This wheel takes the drive from a saw's motor pinion to its blade shaft. The pinion has 9 teeth, normal module 0.8, 20 degree pressure angle, a right-hand helix of 15 degrees and a profile shift of +0.4. It is 12 mm wide, and the shafts are 22.78 mm apart.

The blade shaft offers a 12.02 mm seat, 10.5 mm long between a shoulder and a step, with a 4 mm wide key whose top is 7.5 mm from the axis. The greased case is 40.4 mm across at its narrowest and leaves 15 mm of length.

The blade must run near 4,900 rpm when the motor turns at 25,000. A pinched blade puts 8 N m on the wheel. It should run quietly. We build 100,000 saws a year, with one wheel each.

25,000 to 4,900 rpm is a ratio of 5.1, so the wheel has 46 teeth. Its helix is left-hand to match the pinion. The profile shift is −0.4, which balances the pinion's +0.4 and keeps the 22.78 mm centres. Each tooth is thinned by 0.05 mm for backlash.

The tips come to 39.1 mm, about 0.7 mm clear of the case all round. The width fills the 10.5 mm seat and stays within the pinion's 12 mm. Over that width the helix advances a little more than one tooth pitch, which makes for quiet running.

8 N m at the 19.05 mm pitch radius is 420 N, or 40 N per mm of width. For this I choose 16MnCr5, hobbed and case hardened: hard flanks on a tough core. The bore is ground to 12 mm after hardening, a press fit on the seat. The keyway reaches 7.8 mm from the axis and leaves almost 10 mm of rim under the teeth.

CAD program (CadQuery, mm):

```python
"""Gear."""

from math import acos, atan, cos, degrees, pi, radians, sin, tan
import cadquery as cq


def around(r, angle):
    return r * cos(radians(angle)), r * sin(radians(angle))


MODULE, HELIX, SHIFT, BACKLASH = 0.8, 15, 0.4, 0.05
GEAR_TEETH = 46
GEAR_Z = (-35, -24.5)
MESH_Z = -30
GEAR_BORE = 12
KEY = (4, 8)
KEYWAY_R = 7.8


def helical_teeth(count, shift, z0, z1, hand):
    """An involute wheel with a tooth on +X at MESH_Z."""
    across = MODULE / cos(radians(HELIX))
    pitch, pressure = count * across / 2, atan(tan(radians(20)) / cos(radians(HELIX)))
    base, root, tip = pitch * cos(pressure), pitch - MODULE * (1.25 - shift), pitch + MODULE * (1 + shift)
    twist = hand * degrees(tan(radians(HELIX)) / pitch)

    def half(r):
        roll = acos(min(base / r, 1))
        return degrees((pi / 2 + 2 * shift * tan(radians(20)) - BACKLASH / across) / count + tan(pressure) - pressure - tan(roll) + roll)

    radii = [root + (tip - root) * k / 5 for k in range(6)]
    start = twist * (z0 - MESH_Z)
    section = cq.Workplane("XY", origin=(0, 0, z0)).moveTo(*around(root, start - half(root)))
    for k in range(count):
        a = 360 * k / count + start
        section = (
            section.spline([around(r, a - half(r)) for r in radii[1:]], includeCurrent=True)
            .lineTo(*around(tip, a + half(tip)))
            .spline([around(r, a + half(r)) for r in radii[-2::-1]], includeCurrent=True)
            .lineTo(*around(root, a + 360 / count - half(root)))
        )
    return section.close().twistExtrude(z1 - z0, twist * (z1 - z0))


def make_gear():
    z0, z1 = GEAR_Z
    blank = helical_teeth(GEAR_TEETH, -SHIFT, z0, z1, -1)
    bore = cq.Workplane("XY", origin=(0, 0, z0)).circle(GEAR_BORE / 2).extrude(z1 - z0)
    keyway = (
        cq.Workplane("XY", origin=(0, 0, z0))
        .center(KEYWAY_R / 2, 0)
        .rect(KEYWAY_R, KEY[0])
        .extrude(z1 - z0)
    )
    return blank.cut(bore).cut(keyway)


result = make_gear()
```
